This housing holds the fixed end of a ball screw and encloses its coupling. In mm, with y from the motor's face, z from the bed, x from the centre and the screw at z 36: a motor bracket ends at y 8, with a 50 bore and M4 screws at x ±29, z 29 and 43; the coupling, 30 in diameter and 31 over the heads of its clamp screws, and a locknut reach to y 67, and their screws are turned from above; two bearings, 12 × 28 × 8, and a 0.5 shim fill y 72 to 88.5, shut by a plate on M4 screws at ±14.5 about the axis. The base offers seats at z 16, bounded by shoulders at x ±45.5 (M5 at x ±39.5, y 23; 6 mm dowels at y 13.5, standing 8 high) and at z 6.5, sunk in a floor at z 7 (M5 from below, x ±8, y 80.5). From y 29.5 on, a carriage with guide blocks passes outside x ±21 and above z 58. The screw pulls or pushes with 2,150 N; a runaway pushes the far face motorwards with 9.8 kN. Build 1,500 a year.

The guide blocks decide the shape. Up to y 29.5 the housing can spread to 90 mm and stand on two feet 10 mm thick. Beyond that it is only 40 mm wide, 1 mm clear of the blocks on each side. The bearings would then hang 57.5 mm past the foot screws, so a pedestal under them stands on the base's lower seat and is screwed from below.

I start from a stepped 6061 extrusion. Feet, pedestal and dowel holes are cut first and locate the rest; the 28 mm bearing seat is bored last. The outer rings stand 0.02 mm proud of the face, so the closing plate clamps them.

A 33 mm bore gives the coupling's hubs 1.5 mm all round and the heads of its clamp screws 1 mm, and a slot 28 mm wide above it lets the keys in. In a runaway the dowels press on the feet with at most 9,800 / (2 × 6 × 8) = 102 N/mm².

The model, in FreeCAD:

```python
"""Bearing housing. Holds the angular contact pair and surrounds the coupling. It stands on two feet at the motor and on a pedestal under the bearings."""

import FreeCAD as App
import Part
from FreeCAD import Vector

overtravel, bumper_room = 10, 9  # to each bumper; from there until the carriage bottoms on a housing
axis_z = 36
home_y, carriage_length = 118.5, 140  # middle of the carriage
stop_reach = carriage_length / 2 + overtravel + bumper_room
near_stop_y = home_y - stop_reach
pilot_play, lead_in = 0.02, 0.3  # on spigots; at bores
mill_r = 6.5
base_top = 48
floor_z = 7
seat_z = 16
skim = 0.5  # what is milled off a floor where a housing stands on it
drive_length = 15
journal_length = 36
pilot_d = 50
pilot_length = 3
shaft_length = 30
hub_gap = 13
fixed_d, bearing_width = 28, 8
spacer_length = 5.5
screw_y = shaft_length + hub_gap
shoulder_y = screw_y + drive_length + journal_length
retainer_y = shoulder_y - spacer_length
bearing_y = retainer_y - 2 * bearing_width
ring_nip = 0.02  # the outer rings stand proud of the housing, so that the retainer clamps them as it seats
shim_thick = 0.5
shim_y = bearing_y - shim_thick
housing_y1 = retainer_y - ring_nip
retainer_hole = 21
retainer_thread = 12
retainer_screws = [(x * 14.5, z * 14.5) for x in (1, -1) for z in (1, -1)]
adapter_thick = 8
adapter_half = 34
adapter_screws = [(x * 29, z * 7) for x in (1, -1) for z in (1, -1)]
adapter_thread = 11
housing_half, trough_d, trough_half, trough_y1 = 20, 33, 14, 67.5
foot_half, foot_thick, foot_x, waist_r = 45, 10, 39.5, 5.5  # flange and feet end at the near stop
foot_z = seat_z + foot_thick
foot_screws, foot_pins = ([(side * foot_x, y) for side in (1, -1)] for y in (23, 13.5))
pin_d = 6
keel_half, keel_z, pedestal_z = 18, floor_z + 1, floor_z - skim  # under the bearings the keel stands on the base's floor
pedestal_screws = [(side * 8, bearing_y + bearing_width) for side in (1, -1)]  # from below
pedestal_thread = 11
METRIC = {3: (0.5, 3.4, 6), 4: (0.7, 4.5, 7.5), 5: (0.8, 5.5, 9.5), 6: (1, 6.6, 11)}
TAP_ROOM = 2.5  # pitches of drilled hole under a blind thread
DOWN = Vector(0, 0, -1)
UP = Vector(0, 0, 1)
FORWARD = Vector(0, 1, 0)  # along the travel
BACKWARD = Vector(0, -1, 0)  # to the motor


def both_sides(half):
    """A whole outline from the corners of its right half."""
    return [*half, *[(-x, z) for x, z in reversed(half)]]


def at_height(z, places):
    return [Vector(x, y, z) for x, y in places]


def around_axis(y, places):
    """Places in the cross-section at y, given from the screw's axis."""
    return [Vector(x, y, axis_z + z) for x, z in places]


def rounded_box(length, width, height, corner, r):
    """A box with rounded upright edges."""
    box = Part.makeBox(length, width, height, corner)
    return box.makeFillet(r, [e for e in box.Edges if e.BoundBox.ZLength > height / 2])


def hole(place, way, d, depth):
    """A hole that starts at a place and goes the given way."""
    return Part.makeCylinder(d / 2, depth, place, way)


def tapped(place, way, d, depth):
    """A blind tapped hole."""
    pitch = METRIC[d][0]
    return hole(place, way, d, depth).fuse(hole(place, way, d - pitch, depth + TAP_ROOM * pitch))


def bore(place, way, d, depth):
    """A seat with a lead-in."""
    mouth = Part.makeCone(d / 2 + lead_in, d / 2, lead_in, place, way)
    return mouth.fuse(hole(place + way * lead_in, way, d, depth - lead_in))


section = both_sides([(keel_half, keel_z), (keel_half, seat_z), (foot_half, seat_z), (foot_half, foot_z), (adapter_half, foot_z),
                      (adapter_half, base_top)])
outline = Part.makePolygon([Vector(x, adapter_thick, z) for x, z in [*section, section[0]]])
housing = Part.Face(outline).extrude(Vector(0, housing_y1 - adapter_thick, 0))

# the waist passes between the guide blocks
for x in (housing_half, -housing_half - foot_half):
    housing = housing.cut(rounded_box(foot_half, housing_y1, base_top, Vector(x, near_stop_y, 0), waist_r))

block = Part.makeBox(2 * housing_half, housing_y1 - trough_y1, 2 * housing_half,
                     Vector(-housing_half, trough_y1, axis_z - housing_half))
pedestal = Part.makeBox(2 * keel_half, housing_y1 - trough_y1, keel_z - pedestal_z,
                        Vector(-keel_half, trough_y1, pedestal_z))

pilot_y = adapter_thick - pilot_length
pilot = Part.makeCylinder((pilot_d - pilot_play) / 2, pilot_length, Vector(0, pilot_y, axis_z), FORWARD)
pilot = pilot.makeChamfer(lead_in, [e for e in pilot.Edges if e.BoundBox.YMax < pilot_y + lead_in])
pilot = pilot.common(Part.makeBox(2 * adapter_half, pilot_length, base_top, Vector(-adapter_half, pilot_y, 0)))

housing = housing.multiFuse([block, pedestal, pilot]).removeSplitter()

housing = housing.cut(hole(Vector(0, 0, axis_z), FORWARD, trough_d, trough_y1))
# open above, for the keys of the clamp screws and the set screw
housing = housing.cut(rounded_box(2 * trough_half, 2 * trough_y1, housing_half, Vector(-trough_half, -trough_y1, axis_z), mill_r))

# housing seat 7001, H7
front = Vector(0, housing_y1, axis_z)
housing = housing.cut(bore(front, BACKWARD, fixed_d, housing_y1 - shim_y))
housing = housing.cut(hole(front, BACKWARD, retainer_hole, housing_y1 - trough_y1))

for place in around_axis(housing_y1, retainer_screws):
    housing = housing.cut(tapped(place, BACKWARD, 4, retainer_thread))
for place in around_axis(adapter_thick, adapter_screws):
    housing = housing.cut(tapped(place, FORWARD, 4, adapter_thread))
for place in at_height(pedestal_z, pedestal_screws):
    housing = housing.cut(tapped(place, UP, 5, pedestal_thread))
for place in at_height(foot_z, foot_screws):
    housing = housing.cut(hole(place, DOWN, METRIC[5][1], foot_thick))
for place in at_height(foot_z, foot_pins):
    housing = housing.cut(hole(place, DOWN, pin_d + pilot_play, foot_thick))

result = housing.removeSplitter()
Part.show(result)
```
